In a micro servo's gear train this piece takes the drive from one gear and passes it to the output wheel, turning freely on a fixed 1 mm steel pin. Both neighbours are on one axis, 6.0 mm from the pin, with 25 degree teeth. Heights are from the servo's underside. The driver has 9 teeth of module 0.3, shifted +0.3 module, from 18.4 to 20.9. The output wheel has 23 teeth of module 0.4, shifted -0.3, from 21.0 to 24.9. On the pin, a lower gear ends at 18.5 and the cover's boss begins at 25.1. The housing leaves a radius of 5.1 mm round the pin up to 21.0, and 2.0 mm above that. The output sees 0.15 N m at an occasional stall and 0.05 steadily. It runs greased, and the yearly need is 40,000.

The centres fix the teeth: 12 / 0.3 - 9 = 31 on the wheel and 12 / 0.4 - 23 = 7 on the pinion. At stall the pinion pushes the output wheel with 0.15 / 0.0046 = 32.6 N. With a Lewis factor near 0.36 its teeth bend with 32.6 / (3.9 x 0.4 x 0.36) = 58 MPa. Acetal yields at 68, so it bears an occasional stall, and the steady load is a third of that.

Seven teeth are few, so the pinion is shifted +0.3 module, which thickens them at the root. There is still 0.5 mm of wall between root and bore.

Wheel and pinion are one moulding, 6.4 mm long, with 0.1 mm free at each end. The wheel is 2.2 mm thick and 9.72 mm over its tips. The bore has 0.05 mm of play and a lead-in for the pin. A 0.25 mm chamfer at the pinion's top lets the output wheel slide down into mesh.

CAD program (build123d, mm):

```python
"""Third gear."""

import math
from build123d import *

UP = (Align.CENTER, Align.CENTER, Align.MIN)
STAGES = [(0.2, 9, 47), (0.25, 9, 39), (0.3, 9, 31), (0.4, 7, 23)]
PRESSURE, BACKLASH = 25, 0.04
SHIFT, PINION_ADDENDUM, TIP_PLAY = 0.3, 0.9, 0.25  # in modules; the shift makes pinion and wheel teeth equally strong
WHEEL_Z = [(16.2, 17), (17.2, 18.4), (18.6, 20.8), (21, 24.9)]
END_PLAY = 0.1
BORE_PLAY = 0.05
LEAD_IN = 0.3
PIN_D = 1


def polar(r, degrees):
    return r * math.cos(math.radians(degrees)), r * math.sin(math.radians(degrees))


def gear_outline(module, teeth, shift, addendum, mate_addendum):
    """Involute teeth with fully rounded roots, the first one on +x."""
    alpha = math.radians(PRESSURE)
    pitch_r = module * teeth / 2
    base, root, tip = pitch_r * math.cos(alpha), pitch_r + module * (shift - mate_addendum - TIP_PLAY), pitch_r + module * (shift + addendum)
    thick = module * (math.pi / 2 + 2 * shift * math.tan(alpha)) - BACKLASH / 2
    involute = lambda a: math.tan(a) - a
    half = lambda r: math.degrees(thick / (2 * pitch_r) + involute(alpha) - involute(math.acos(min(base / r, 1))))
    foot = max(base, root + module / 2)
    flank = (foot, (foot + tip) / 2, tip)
    step = 360 / teeth
    with BuildLine() as tooth:
        for side in (-1, 1):
            ThreePointArc(*[polar(r, side * half(r)) for r in flank])
        ThreePointArc(*[polar(tip, side * half(tip)) for side in (-1, 0, 1)])
        ThreePointArc(polar(foot, half(foot)), polar(root, step / 2), polar(foot, step - half(foot)))
    with BuildSketch() as outline:
        add(Face(Wire([edge.rotate(Axis.Z, k * step) for k in range(teeth) for edge in tooth.edges()])))
    return outline.sketch


def pinion_outline(stage):
    module, teeth, _ = STAGES[stage]
    return gear_outline(module, teeth, SHIFT, PINION_ADDENDUM, 1)


def wheel_outline(stage):
    module, _, teeth = STAGES[stage]
    return gear_outline(module, teeth, -SHIFT, 1, PINION_ADDENDUM)


def tooth_lead_in(stage, height):
    """The blank of a pinion, chamfered at the top so that the next wheel slides into mesh."""
    module, teeth, _ = STAGES[stage]
    r = module * (teeth / 2 + SHIFT + PINION_ADDENDUM) + 0.05
    with BuildPart() as blank:
        Cylinder(r, height, align=UP)
        chamfer(blank.edges().group_by(Axis.Z)[-1], LEAD_IN)
    return blank.part


stage = 2
shaft = PIN_D
top = WHEEL_Z[3][1] + END_PLAY

low, high = WHEEL_Z[stage]
with BuildPart() as gear:
    extrude(Pos(0, 0, high) * pinion_outline(stage + 1), top - high)
    add(Pos(0, 0, high) * tooth_lead_in(stage + 1, top - high), mode=Mode.INTERSECT)
    extrude(Pos(0, 0, low) * wheel_outline(stage), high - low)
    with Locations((0, 0, low)):
        Cylinder((shaft + BORE_PLAY) / 2, top - low, align=UP, mode=Mode.SUBTRACT)
        Cone(shaft / 2 + LEAD_IN, shaft / 2, LEAD_IN, align=UP, mode=Mode.SUBTRACT)  # lead-in

result = gear.part
```
